A robot's right column stands outside a 3 mm sheet wall. Inside the wall we need a piece that takes the column's screws and joins them to a cross member. Datum: y = 0 the column's front, z = 0 bench; the wall's inner face is x = 317, flat from z = 21 to 110.

The column comes with four M6 screws at y = 16 and 104, z = 38 and 100, reaching 8 mm past the wall, and two 5 mm dowels at the same y, z = 69. The cross member ends at x = 309, with M5 threads at y = 38 and 62, z = 28.5 and 64.5, and 5 mm dowels at y = 50, same heights. A cable sleeve for a 22 mm hole passes at y = 68, z = 92. The rear panel, inner face y = 118.5, needs M3 threads at x = 312.5, z = 52 and 82.

Worst load: the head hits its stop and pushes the bridge sideways with a peak of 1,700 N at z = 419, shared by two columns. Yearly need: 300.

This piece is a nut plate and a squaring link in one. The gap between wall and cross member is 8 mm, so I fill it with 8 mm S235 plate. It is laser-cut, then drilled, countersunk and tapped in a jig, and zinc-plated. The dowel holes are reamed last, in the same jig: 0.008 mm of zinc on their walls would close a 5 mm hole to 4.984 mm, and the dowels would no longer slide.

Steel lets the M6 screws hold in 8 mm of thread. In a stop, 850 N acts 350 mm above the screws' middle: 298 N m. Over their 62 mm spacing that is 4.8 kN, or about 2.4 kN a screw, well within an M6.

The cross member's screws are countersunk on the wall side, because the sheet lies flat against that face. The column's dowels are gripped in 4.98 mm holes; those from the cross member slide into 5 mm holes, so the pad can be fitted and removed.

The plate uses the whole flat of the wall, 118.5 × 89 mm, which leaves 10 mm above the upper screws. The rear edge takes the M3 threads directly, 8 mm deep.

CAD program (CadQuery, mm):

```python
"""Right pad."""

import cadquery as cq

sheet_t = 1.5
pitches = {3: 0.5}
clearances = {5: 5.5}
frame_dowel_d = 5
frame_dowel_seat = 4.98
lead_in = 0.4                                   # chamfer at the mouth of reamed holes
base_w = 640
base_rear = 120
shell_low = 21
shell_t = 3
inner_x = base_w / 2 - shell_t
foot_h = shell_low
floor_t = 3
floor_top = foot_h + floor_t
pad_t, pad_zs = 8, (shell_low, 110)
member_h = 45
member_ys = (-292, 50)
member_ports = (24, 36)
member_z = floor_top + member_h / 2
riser_y, riser_z, riser_d = 68, 92, 22          # where the bridge's cables leave the base
rear_screw_zs = (52, 82)
foot_screw_ys = (16, 104)
foot_screw_zs = (38, 100)
foot_dowel_z = 69


def both(half, about=0):
    return about - half, about + half


def grid(ys, zs):
    """Every point of these y and z."""
    return [(y, z) for y in ys for z in zs]


pad_dowel_zs = both(member_ports[1] / 2, member_z)
member_screw_ys = both(member_ports[0] / 2, member_ys[1])
member_screw_head = round(2.24 * 5 + 0.1, 1)    # ISO 10642


def make_right_pad():
    pad = (
        cq.Workplane("YZ", origin=(inner_x, 0, 0))
        .moveTo(0, pad_zs[0])
        .rect(base_rear - sheet_t, pad_zs[1] - pad_zs[0], centered=False)
        .extrude(-pad_t)
        .edges("|X")
        .fillet(2)
    )

    # holes from the outer face
    pad = (
        pad.faces(">X")
        .workplane(origin=(0, 0, 0))
        .pushPoints([(riser_y, riser_z)])
        .hole(riser_d)
        .pushPoints(grid(member_screw_ys, pad_dowel_zs))
        .cskHole(clearances[5], member_screw_head, 90)
        .pushPoints(grid(foot_screw_ys, foot_screw_zs))
        .hole(6)
        .pushPoints(grid([member_ys[1]], pad_dowel_zs))
        .cskHole(frame_dowel_d, frame_dowel_d + 2 * lead_in, 90)
        .pushPoints(grid(foot_screw_ys, [foot_dowel_z]))
        .cskHole(frame_dowel_seat, frame_dowel_seat + 2 * lead_in, 90)
    )

    # tapped holes in the rear edge, each with its tap drill running on below the thread
    rear_screws = [(0, z) for z in rear_screw_zs]
    return (
        pad.faces(">Y")
        .workplane(origin=(inner_x - pad_t / 2 - 0.5, 0, 0))
        .pushPoints(rear_screws)
        .hole(3, 8)
        .pushPoints(rear_screws)
        .hole(3 - pitches[3], 8 + 2 * pitches[3])
    )


result = make_right_pad()
```
